A sprung plate in a stamping die slides up to 14 mm on four of these pins, 60 times a minute, in greased bronze bushes of 24.055 mm bore. The same pins then enter 24 mm guide bores in the lower die. Taking the hard plate behind the pin as zero, a holding plate with a 25 mm bore reaches from 0 to 30 mm, with a recess 29 mm wide and 5 mm deep at its back. The sliding plate rests between 44 and 79 mm. Locating noses on neighbouring tools reach 87 mm, and the pin must be well into the lower die before they touch the strip. When the die hangs on edge, each pin carries up to 320 N from the sliding plate. Twenty-four a year.

At 110 mm long the pin stands 31 mm out of the resting plate and leads the 87 mm noses by 23 mm. A 2 mm chamfer helps it into the lower bore.

It is pressed in from behind. If the seat had the running size, the coated running length would be dragged through its own press bore. So the seat is 25.02 mm, 0.02 mm over its bore, and the 24 mm length passes with 0.5 mm a side. A 28 mm head, 5 mm thick, is trapped by the hard plate.

Strength is no issue: 320 N at 49 mm from the holding plate gives 16 Nm, or 12 MPa. Wear is. M2 at 60 HRC keeps its hardness through the heat of coating with titanium nitride. The pin is turned, hardened, ground and coated, leaving about 0.05 mm of play.

The model, in build123d:

```python
"""Guide pin."""

from build123d import *

PLATE_T = 30
LEAD_IN = 2
GUIDE_D = 24
GUIDE_L = 110
GUIDE_SEAT = 25  # the pin's running length passes freely through its press seat
GUIDE_HEAD = 28
HEAD_T = 5
GUIDE_FIT = 0.02
UP, DOWN = (Align.CENTER, Align.CENTER, Align.MIN), (Align.CENTER, Align.CENTER, Align.MAX)

with BuildPart() as p:
    Cylinder(GUIDE_D / 2, GUIDE_L, align=UP)
    chamfer(p.edges().sort_by(Axis.Z)[-1], LEAD_IN)
    Cylinder((GUIDE_SEAT + GUIDE_FIT) / 2, PLATE_T - LEAD_IN, align=UP)
    with Locations((0, 0, PLATE_T)):
        Cone((GUIDE_SEAT + GUIDE_FIT) / 2, GUIDE_D / 2, LEAD_IN, align=DOWN)
    Cylinder(GUIDE_HEAD / 2, HEAD_T, align=UP)

result = p.part
```
